A servo reads its angle with a potentiometer under the output gear. This piece links the two, and any slack in it becomes error in position.

The potentiometer's shaft is 2.5 mm across with a flat 0.5 mm deep and a 0.3 mm chamfer at its tip. The gear has a pocket on the same axis, 4.8 mm across with a flat 0.6 mm deep and 3.4 mm long; its size varies by ±0.04 mm. At mid-travel both flats face the same way, and the piece must not go together at any other angle.

The piece is put in the gear first. The gear is then pushed over the shaft by hand, and the potentiometer's light inner parts bear that push, so it has to stay at a few tens of newtons. The same push slides the gear over a bearing 3 mm wide, and the shaft has to enter the piece before the gear meets that bearing.

The torque is only the potentiometer's own friction, over 180 degrees of travel. Air 0 to 60 °C, grease nearby. 50,000 a year.

No slack and a light push conflict if whole walls have to fit: with ±0.04 mm on the pocket, a plain sleeve would be either loose or far too tight. So I let only small ribs touch.

The body is a D inside and out, 0.1 mm clear of both pocket and shaft. Four ribs outside and three inside, drawn from 0.3 mm rounds, reach 0.04 mm past the mating surfaces and crush to suit. I estimate 11 to 32 N to push the gear on; that is to be tested. Two ribs on each flat hold the angle.

Acetal moulds small details well, slides easily on steel and isn't harmed by grease. The length is the pocket's 3.4 mm. Chamfers at both ends start the ribs gently, and since the two flats face the same way, either end can go in first. A notch 0.5 mm deep in one end sinks the gate's mark below the face. It also takes the chamfer off the inner rib opposite the flat; if the shaft enters at that end, the chamfer on its tip starts that rib.

CAD program (FreeCAD, mm):

```python
"""Pot coupler. Its two flats face the same way: either way up, it sets the middle of the potentiometer's track to the middle of the travel."""

from math import sqrt

import FreeCAD as App
import Part
from FreeCAD import Vector

LEAD_IN = 0.3
BEARING_W = 3
COUPLER_D = 4.8
COUPLER_FLAT = 0.6
GATE_NOTCH_W, GATE_NOTCH_DEPTH = 1.2, 0.5
COUPLER_H = BEARING_W + 0.4  # the potentiometer's shaft enters before the bearing does
CRUSH_RIB_D, CRUSH, COUPLER_GAP = 0.3, 0.04, 0.1  # the coupler's ribs, what each is squeezed, and the room beside them
OUTER_RIB_PITCH, OUTER_RIB_ANGLE, INNER_RIB_PITCH = 2.4, 45, 1.4
POT_SHAFT_D = 2.5
POT_FLAT = 0.5

UP = Vector(0, 0, COUPLER_H)


def d_section(d, flat):
    """A round with one flat, which is flat deep and faces -x: what has it fits at one angle only."""
    r = d / 2
    x = flat - r
    y = sqrt(r**2 - x**2)
    low, high = Vector(x, -y, 0), Vector(x, y, 0)
    arc = Part.Arc(low, Vector(r, 0, 0), high).toShape()
    return Part.Face(Part.Wire([arc, Part.makeLine(high, low)]))


def crush_rib(x, y):
    return Part.makeCylinder(CRUSH_RIB_D / 2, COUPLER_H, Vector(x, y, 0))


def ribbed_coupler():
    """Only crush ribs bear, four in the gear's pocket and three on the potentiometer's shaft: the feedback has no play, and the gear goes on by hand"""
    outer_r, inner_r = COUPLER_D / 2 - COUPLER_GAP, POT_SHAFT_D / 2 + COUPLER_GAP
    body = d_section(2 * outer_r, COUPLER_FLAT).extrude(UP)
    body = body.cut(d_section(2 * inner_r, POT_FLAT).extrude(UP))
    ribs = [crush_rib(inner_r, 0)]
    for side in (-1, 1):
        ribs.append(crush_rib(COUPLER_FLAT - outer_r, side * OUTER_RIB_PITCH / 2))
        ribs.append(crush_rib(POT_FLAT - inner_r, side * INNER_RIB_PITCH / 2))
        rib = crush_rib(outer_r, 0)
        rib.rotate(Vector(0, 0, 0), Vector(0, 0, 1), side * OUTER_RIB_ANGLE)
        ribs.append(rib)
    return body.multiFuse(ribs).removeSplitter()


coupler = d_section(COUPLER_D + 2 * CRUSH, COUPLER_FLAT).extrude(UP)
coupler = coupler.cut(d_section(POT_SHAFT_D - 2 * CRUSH, POT_FLAT).extrude(UP))
rims = [e for e in coupler.Edges if abs(e.CenterOfMass.z - COUPLER_H / 2) > COUPLER_H / 4]
coupler = coupler.makeChamfer(LEAD_IN, rims)
coupler = coupler.common(ribbed_coupler())
# A notch across one end sinks the gate's vestige
notch = Part.makeBox(
    COUPLER_D, GATE_NOTCH_W, GATE_NOTCH_DEPTH,
    Vector(0, -GATE_NOTCH_W / 2, COUPLER_H - GATE_NOTCH_DEPTH),
)
coupler = coupler.cut(notch)

result = coupler
Part.show(result)
```
